Closes the underside of a small housing round two live copper bars: 51.8 V nominal, 450 A peak.

- Origin: middle of the housing's rim; y along the housing, z up.
- Rim: 65 × 142 mm outside, walls 2 mm thick, facing down.
- Five posts on the centre line, at y = -56, -28, 0, 28 and 56. They are 6 mm across, end 1 mm below the rim and have blind pilot holes, 2.44 mm at the mouth and 2.15 mm at the bottom, 14 mm up.
- A sponge seal fills the 1 mm between rim and cover. Rubber lead seals at both ends also press down on it.
- A tray lies 6.5 mm below the rim, and nothing may touch it. Two domed screw heads, 5.7 mm across and 1.65 mm high, stand on it at x = 5 and 29, y = 27.
- Must come off for work on the cable lugs.
- Spray, washing water, vibration. The material must not feed a fire.
- 1,000 a year.

Next to live bars the cover has to insulate and to put itself out in a fire, so it is flame-retardant glass-filled nylon, not sheet metal.

It is a flat plate of 65 × 142 mm, flush with the housing, with 3 mm corner radii. It pulls up hard against the five posts. They fix the gap at 1 mm along the middle, so the seal is squeezed the same however tight the screws are. The rim's long walls lie 31.5 mm to the side, and the plate's edges bow there under the sponge. It is 4 mm wide and 1.5 mm thick when free, but only the 2 mm under the wall are squeezed. A soft sponge, of 0.04 MPa when squeezed by a third, pushes with at most 0.08 N per mm of edge. With 6,000 MPa for damp nylon, that bows the edges by 0.09 mm and keeps 0.41 of the 0.5 mm squeeze. A firm one, of 0.1 MPa, would lose a third, so the sponge has to be a soft grade.

Height decides the thickness. From the posts' ends to the tray there are 5.5 mm. A 2.5 mm plate and screw heads 2.4 mm high leave 0.6 mm. The heads on the tray stay 1.35 mm below the plate. One stands only 5.1 mm from the screw at y = 28; the two heads clear each other by about 0.7 mm because both are domed, so a cylindrical head won't do there.

Five 3.4 mm holes match the posts. They lie inside the ring of the seal and leave 0.25 mm round each 2.9 mm screw: left dry, they let water creep past the screw, and between post and plate, to the live bars. So each screw goes in with a dab of neutral-cure silicone under its head, which adds no height over the tray. It is renewed whenever the cover has been off, and has a day to cure before the next wash. The screws stand 28 mm apart and the plate overhangs the last by only 15 mm, which keeps the ends pressed on the lead seals. Moulding makes plate and holes in one step, with the gate at one end.

The model, in build123d:

```python
"""Bus cover. With the tray off, it opens on the bars' screws and on every lug.
Drawn in the whole product's axes: the middle of the housing's rim lies at (271, 0, 493)."""

from build123d import *

WALL = 2.5                                   # of mouldings and die castings
BUS_X = (254, 288)
BUS_BOX = (65, 142)
BUS_WALL = 2
BUS_RIM = 493
BUS_COVER_SCREWS = (-56, -28, 0, 28, 56)
BUS_GASKET_T = 1.5
CLEAR = {2.5: 2.9, 3: 3.4, 4: 4.5, 5: 5.5, 6: 6.6, 8: 9}


def oblong(length, width, radius=0, x=0, y=0):
    return [(x + a * length / 2, y + b * width / 2, radius) for a, b in ((1, 1), (-1, 1), (-1, -1), (1, -1))]


def rounded(corners):
    """A plane outline through corners (x, y) or (x, y, radius)."""
    with BuildSketch() as outline:
        with BuildLine():
            Polyline(*[c[:2] for c in corners], close=True)
        make_face()
        for x, y, radius in (c for c in corners if len(c) > 2 and c[2]):
            fillet(outline.vertices().sort_by_distance((x, y, 0))[0], radius)
    face = outline.sketch.face()
    return face if face.normal_at().Z > 0 else -face


BUS_MID = sum(BUS_X) / 2
GASKET_FITTED = BUS_GASKET_T * 2 / 3
COVER_TOP = BUS_RIM - GASKET_FITTED
COVER_SCREWS = [(BUS_MID, y) for y in BUS_COVER_SCREWS]


def bus_cover_outline():
    return rounded(oblong(*BUS_BOX, 1.5 * BUS_WALL, BUS_MID))


outline = bus_cover_outline()
holes = [(at, CLEAR[3]) for at in COVER_SCREWS]   # inside the seal's ring: silicone under each screw's head keeps water out
low = COVER_TOP - WALL
thick = WALL

with BuildPart() as part:
    with BuildSketch(Plane.XY.offset(low)):
        add(outline)
        for at, d in holes:
            with Locations(at):
                Circle(d / 2, mode=Mode.SUBTRACT)
    extrude(amount=thick)

result = part.part
```
